- Joins the two halves of a tie rod that lowers a transplanter's guide wheels together with its drive wheels, and sets the rod's length.
- Datum: the rod's centre line.
- The halves are 16 mm rods with right-hand M16 threads, 50 mm long. In the middle setting their ends are 100 mm apart.
- A thin M16 nut, 24 mm across flats, locks each rod.
- Adjustment: at least 20 mm either way, in steps of 3 mm or finer. It is set at assembly, when one end of the tie rod can be taken off.
- Pull in work: about 1 kN.
- A tyre runs 24 mm from the centre line on one side.
- Mud; 200 a year.

The adjustment is made seldom and with one end free, so a left-hand thread is not needed. Both ends are right-hand M16, and ordinary taps and nuts do. A whole turn of a rod changes the length by 2 mm.

I saw 160 mm of hexagon bar, 24 mm across flats, in S235. One spanner size then fits sleeve and lock nuts. The corners reach 13.9 mm from the centre line and clear the tyre by 10 mm.

Each end has a 14 mm tapping hole 52 mm deep, with 42 mm of full thread, and the rods stand 30 mm in. Each can go 10 mm further in, or come out 10 mm and still hold by 20 mm of thread, which gives the 20 mm either way. The holes run on past the thread for the tap's sake: an ordinary tap's lead takes up to 6 mm at the bottom, so a hole only 42 mm deep leaves 36 mm of full thread where a rod needs 40 mm, and the tie rod may then shorten by only 12 mm. The middle 56 mm stays solid.

Strength is no issue: 1,000 N on 298 mm² is 3 MPa.

The model, in CadQuery:

```python
"""Tie sleeve. Both threads are right-handed: the length is set in whole turns, with one end of the tie rod taken off."""

import math
import cadquery as cq

TIE_SLEEVE_L = 160

result = (
    cq.Workplane("XY")
    .polygon(6, 2 * 24 / math.sqrt(3))
    .extrude(TIE_SLEEVE_L)
)

# the tapping holes run on, with room for the tap's lead below 42 of full thread
for z0, z1 in ((0, 1), (TIE_SLEEVE_L, -1)):
    end = cq.Workplane("XY", origin=(0, 0, z0))
    result = result.cut(end.circle(16 / 2).extrude(z1 * 42))
    result = result.cut(end.circle(14 / 2).extrude(z1 * 52))
```
